In an engine's timing case, two gears are each held endwise by a central M12 screw, 18 mm across flats with a head 7.5 high, and one washer has to serve both. The first gear sits on a shaft of 32 mm that ends 1 mm short of the gear's face, so the washer bears on the gear alone. The second turns on a fixed hub of 40 mm, in a bush 44 across outside; there the washer rests on the hub and stops the gear. The screws pull with 15 kN. The cover's inner face lies 14 mm in front of the gears. 400 washers are needed a year, and they run in oil.

The second gear sets the diameter: at 50 mm the washer overlaps its 44 mm bore by 3 mm all round, so the gear itself meets it and not only the bush.

The first gear sets the strength. There the washer bridges 7 mm from the edge of the screw's head to the gear's bore. 15 kN x 7 mm / 2π twists the ring with 16.7 N m. At 4 mm thick, that makes roughly 700 MPa at the edge of the hole. Mild steel would dish and the screw would slacken, so I use 42CrMo4, hardened and tempered to 42 HRC.

Washer and head together take 11.5 of the 14 mm, which leaves 2.5 to the cover. The hole is 13 mm. The blank is cut by laser and tumbled to take off its burrs before hardening.

The part in OpenSCAD (millimetres):

```openscad
// Gear washer.

$fn = 192;

GEAR_WASHER_T = 4;
bore = 13;
d = 50;
eps = 0.01;

// A plain flat ring that stands on z = 0.
module make_ring(bore, d, length) {
    difference() {
        cylinder(d = d, h = length);
        translate([0, 0, -eps])
            cylinder(d = bore, h = length + 2 * eps);
    }
}

make_ring(bore, d, GEAR_WASHER_T);
```
